Job: carry the pivot of a sprung drive wheel's swing arm under the chassis of a 55 kg indoor robot.

Datum is the chassis plate's underside, with the pivot's axis square below the middle of two M6 threads. The threads are 24 mm apart, along the axis. The axis must lie 30 mm below the plate. The floor is 70 mm below it, and I want 20 mm left free.

The arm measures 55 mm over the flanges of its two bushes, which have a 10 mm bore. It turns on a shoulder screw: 10 mm diameter, 60 mm from under the head to the shoulder's end, then 13 mm of M8 thread with a 6.8 mm nut. The arm swings 5.7 degrees each way.

Allow for 200 N square to the axis, and for 70 N along it when the robot turns on the spot. We build two per robot, 600 a year.

The screw wants a cheek on each side of the arm, and the plate wants a flat face between them. A U bent from one strip of 4 mm steel gives both, laser-cut and without a weld.

I set the cheeks 56 mm apart inside, which leaves the arm 1 mm of end play. The shoulder must clamp one cheek without pinching the arm. So it passes the first cheek through a 10 mm hole, crosses the gap, and seats on the inner face of the second: 4 + 56 = 60 mm. The second cheek has an 8.1 mm hole for the thread. The holes are drilled and reamed after bending, so that they line up.

The strip is 30 mm wide and the cheeks end 45 mm below the plate, 25 above the floor, with corners rounded to 12 mm. The 70 N along the axis bends a cheek most: 70 x 28 / (30 x 4²/6) is about 25 MPa. Two 6.6 mm holes take the M6 screws.

CAD program (build123d, mm):

```python
"""Pivot support, drawn upside down: z = 0 is the chassis plate's underside, and +z points down to the floor. The shoulder screw passes the cheek at -x and seats on the cheek at +x."""

from build123d import *

SIDES = (-1, 1)  # right, left
UP = (0, 0, 1)
CLEAR = {3: 3.4, 4: 4.5, 5: 5.5, 6: 6.6, 8: 9}  # ISO 273 clearance holes
CASTOR_H = 70  # height of the castors, from the floor to the chassis plate's underside
GEARBOX_X = 193
PIVOT_Y = -150
PIVOT_Z = 40
PIVOT_D = 10
PIVOT_L = 60
PIVOT_EYE = 15
PIVOT_THREAD_HOLE = 8.1
SWING_W = 53
SWING_T = 5
STEEL = 4
SUPPORT_PITCH = 24
BOTTOM_Z = CASTOR_H


def spot(x, y, z, way=UP, x_dir=None):
    return Plane(origin=(x, y, z), x_dir=x_dir, z_dir=way)


def folded(points, thickness, width, plane=Plane.XZ):
    """Sheet along a centre line, bent with an inside radius of one thickness; inside a builder."""
    with BuildSketch(plane) as profile:
        with BuildLine():
            FilletPolyline(*points, radius=1.5 * thickness)
        trace(line_width=thickness)
    extrude(profile.sketch, amount=width / 2, both=True)


SWING_X = GEARBOX_X + SWING_T - SWING_W / 2  # middle of a swing arm, of its support and of its spring
SUPPORT_SCREWS = [(side * SWING_X + way * SUPPORT_PITCH / 2, PIVOT_Y) for side in SIDES for way in SIDES]

half, eye = PIVOT_L / 2, BOTTOM_Z - PIVOT_Z
with BuildPart() as support:
    folded([(-half, eye + PIVOT_EYE), (-half, STEEL / 2), (half, STEEL / 2), (half, eye + PIVOT_EYE)], STEEL, 2 * PIVOT_EYE)
    fillet(support.edges().filter_by(Axis.X).group_by(Axis.Z)[-1], PIVOT_EYE - 3)
    for side, diameter in zip(SIDES, (PIVOT_D, PIVOT_THREAD_HOLE)):
        with Locations(spot(side * half, 0, eye, (1, 0, 0))):
            Cylinder(diameter / 2, 2 * STEEL, mode=Mode.SUBTRACT)
    with Locations([(x - SWING_X, 0) for x, _ in SUPPORT_SCREWS[2:]]):
        Hole(CLEAR[6] / 2)

result = support.part
```
